- Carries a tray of samples in a vacuum oven and passes heat from the walls to it. There is no air, so heat arrives mostly by radiation.
- Load: 100 N, spread, at up to 250 °C.
- Runs in two channel rails, 292 apart between their upright faces. Each takes an edge up to 16.5 high, under a lip 9 wide. The rails must keep a part-drawn shelf level.
- The chamber is 300 deep from its front face to the back wall, which stops the shelf. The rails' front ends lie 268 in front of that wall, and the shelf's front edge must hang clear of them.
- A 3 mm temperature probe comes out of the back wall, 110 right of the middle and 13 below the top face, and reaches 114 forward. The shelf must draw out over it.
- Trays are 250 x 240. Lifted out by hand, wiped with alcohol.
- 4,000 a year.

Radiation decides the surface and conduction the metal. Aluminium 5052 spreads heat well, and clear anodising, 15 µm, makes it absorb far more than bare metal would.

The sheet is 1.5 mm, laser-cut and folded to 290 x 276. Side edges stand 14 above the top face and run in the rails with 1 mm of play each way; the rails' lips hold them down when the shelf is drawn. The front edge hangs 16 and serves as a grip. The rear edge stands up, because a hanging one would strike the probe.

Front and rear edges also stiffen the span: 100 x 290 / 8 = 3,600 N mm over about 190 mm³ is 19 MPa, while the alloy still yields at some 50 at 250 °C. The corners are relieved, so all four bends can be made without welding. Nothing stops the shelf from being pulled right out, which helps cleaning but needs care with a full tray.

The part in FreeCAD (millimetres):

```python
"""Shelf. Origin: the top face at the chamber's back. The front lip hangs; the rear and side edges stand, and run in the rails. Clear-anodised, it takes up the walls' radiant heat."""

import math

import FreeCAD as App
import Part
from FreeCAD import Vector

SHEET = 1
STRAP = 1.5
PLATE = 3
ROOM_W = 300
SHELF_EDGE = 14
SHELF_PLAY = 1
RAIL_X = ROOM_W / 2 - PLATE
SHELF_W = 2 * (RAIL_X - SHEET - SHELF_PLAY)
SHELF_D = 276
SHELF_LIP = 16


def outline(*corners):
    """A face through corners (u, v) or (u, v, radius). Corners with a radius are square."""
    points = [Vector(c[0], c[1], 0) for c in corners]
    edges, ends = [], []
    for i, corner in enumerate(corners):
        point = points[i]
        if len(corner) == 3:
            radius = corner[2]
            back = (points[i - 1] - point).normalize()
            ahead = (points[(i + 1) % len(points)] - point).normalize()
            start, end = point + back * radius, point + ahead * radius
            middle = point + (back + ahead) * (radius * (1 - math.sqrt(0.5)))
            edges.append(Part.Arc(start, middle, end).toShape())
            ends.append((start, end))
        else:
            ends.append((point, point))
    for a, b in zip(ends, ends[1:] + ends[:1]):
        edges.append(Part.LineSegment(a[1], b[0]).toShape())
    return Part.Face(Part.Wire(Part.sortEdges(edges)[0]))


def folded(t, *points):
    """Section of bent sheet. The points follow one face, with the metal on their left; the inner radius is t."""
    ways = [Vector(b[0] - a[0], b[1] - a[1], 0).normalize() for a, b in zip(points, points[1:])]
    near, far = [], []
    for point, a, b in zip(points, ways[:1] + ways, ways + ways[-1:]):
        across = Vector(-a.y - b.y, a.x + b.x, 0) * (t / (1 + a.dot(b)))
        hand = a.cross(b).z
        radii = ((), ()) if abs(hand) < 1e-9 else ((2 * t,), (t,)) if hand > 0 else ((t,), (2 * t,))
        near.append((point[0], point[1], *radii[0]))
        far.append((point[0] + across.x, point[1] + across.y, *radii[1]))
    return outline(*near, *reversed(far))


def extrude_x(sketch, x0, x1):
    """The sketch lies in y, z."""
    place = App.Placement(Vector(x0, 0, 0), App.Rotation(Vector(1, 1, 1), 120))
    return sketch.transformed(place.toMatrix()).extrude(Vector(x1 - x0, 0, 0))


def extrude_y(sketch, y0, y1):
    """The sketch lies in x, z."""
    place = App.Placement(Vector(0, y0, 0), App.Rotation(Vector(1, 0, 0), 90))
    return sketch.transformed(place.toMatrix()).extrude(Vector(0, y1 - y0, 0))


def short_edges(shape, z):
    """The edges across the sheet's thickness at height z."""
    return [e for e in shape.Edges if abs(e.CenterOfMass.z - z) < 0.01 and e.Length < 2 * STRAP]


half, relief = SHELF_W / 2, 2 * STRAP + 0.5
part = extrude_x(folded(STRAP, (-STRAP, SHELF_EDGE), (-STRAP, 0), (-SHELF_D, 0), (-SHELF_D, -SHELF_LIP)), relief - half, half - relief)
part = part.makeFillet(4, short_edges(part, -SHELF_LIP))
sides = extrude_y(folded(STRAP, (-half, SHELF_EDGE), (-half, -STRAP), (half, -STRAP), (half, SHELF_EDGE)), relief - SHELF_D, -relief)
part = part.fuse(sides).removeSplitter()
part = part.makeFillet(4, short_edges(part, SHELF_EDGE))

result = part
Part.show(result)
```
